A levitated pump rotor needs a magnet under its thrust disc to pull it down, up to 170 N, and something has to fix the disc's running space. The datum is the flat underside of the magnet above. The disc is 62 mm across and 6 mm thick, and runs midway with 0.4 mm over and under it; a 20 mm nut hangs 14 mm below it. A 42 mm sensor is mounted 20.8 mm under the datum by two M3 screws on 33 mm. The ring coil is 42.4 to 55.6 mm across and 8 mm high, with leads down at 225°. Four M4 screws on 91 mm (from 0°) and eight lead bundles, in 7 mm ways on 74 mm (from 22.5°), run through; the surrounding well is 106 mm wide. Build rate: 300 a year.

Two faces matter most here: the rim that meets the upper magnet and the pole face under the disc. Their difference is 6.8 mm, the disc plus two gaps of 0.4 mm, so I turn both in one chucking. The material is mild steel S235 for flux, nickel-plated.

The total height is 20.8 mm, which puts the sensor at its mounting plane. The well is 64 mm wide, 1 mm clear round the disc, and the outside is 100 mm, 3 mm inside the room. In the pole face a groove from 42 to 56 mm, 9 mm deep, holds the coil and leaves a 5 mm back. Its 660 mm² section at the inner pole exceeds the 556 mm² of outer pole under the disc.

A 23 mm bore lets the nut through with 1.5 mm to spare. The M3 holes end 6 mm short of the pole face, and a 4 mm hole takes the coil's leads down.

CAD program (CadQuery, mm):

```python
"""Lower cup. z = 0 is the sensor's mounting plane, 20.8 mm under the datum; z points up."""

from math import cos, radians, sin
import cadquery as cq

PITCH = {3: 0.5}
CLEAR = {4: 4.5}
TAP_DEPTH = {3: 7}
EDGE = 0.5


def polar(r, angle):
    return (r * cos(radians(angle)), r * sin(radians(angle)))


def circle(r, count, start=0):
    return [polar(r, start + 360 * k / count) for k in range(count)]


AIR_GAP = 0.4
CUP_H = 14
DISC_H = 6
DISC_R = 31
CUP_R = 50
CUP_SCREWS = circle(45.5, 4)
PROBE_SCREWS = circle(16.5, 2)
LANE_R, LANE_D, LANES = 37, 7, [22.5 + 45 * k for k in range(8)]  # ways for the leads
GROOVE_FROM, GROOVE_TO, GROOVE_H, LEAD_HOLE = 21, 28, 9, 4
GROOVE_R, LOWER_CUP_H = (GROOVE_FROM + GROOVE_TO) / 2, CUP_H + DISC_H + 2 * AIR_GAP
LOWER_CUP = [(11.5, 0), (CUP_R, 0), (CUP_R, LOWER_CUP_H), (DISC_R + 1, LOWER_CUP_H), (DISC_R + 1, CUP_H), (11.5, CUP_H)]
CUP_LANES = [polar(LANE_R, angle) for angle in LANES]
LOWER_LEAD = polar(GROOVE_R, 225)


def is_outer_corner(edge):
    """True for every turned edge but the inside corner at the foot of the cup's wall."""
    return not (abs(edge.radius() - (DISC_R + 1)) < 1e-4 and abs(edge.Center().z - CUP_H) < 1e-4)


# A turned section in (r, z), with its square outer corners broken
body = (
    cq.Workplane("XZ")
    .polyline(LOWER_CUP)
    .close()
    .revolve(360, (0, 0, 0), (0, 1, 0))
    .edges("%CIRCLE")
    .filter(is_outer_corner)
    .chamfer(EDGE)
)

groove = (
    cq.Workplane("XY", origin=(0, 0, CUP_H - GROOVE_H))
    .circle(GROOVE_TO)
    .circle(GROOVE_FROM)
    .extrude(GROOVE_H)
)

top = cq.Workplane("XY", origin=(0, 0, LOWER_CUP_H))
body = (
    body.cut(groove)
    .copyWorkplane(top)
    .pushPoints(CUP_LANES)
    .hole(LANE_D)
    .copyWorkplane(top)
    .pushPoints(CUP_SCREWS)
    .hole(CLEAR[4])
    .copyWorkplane(top)
    .pushPoints([LOWER_LEAD])
    .hole(LEAD_HOLE)
)

threads = cq.Workplane("XY").pushPoints(PROBE_SCREWS).circle(3 / 2).extrude(TAP_DEPTH[3])
tap_drills = (
    cq.Workplane("XY")
    .pushPoints(PROBE_SCREWS)
    .circle((3 - PITCH[3]) / 2)
    .extrude(TAP_DEPTH[3] + 2 * PITCH[3])
)

result = body.cut(threads).cut(tap_drills)
```
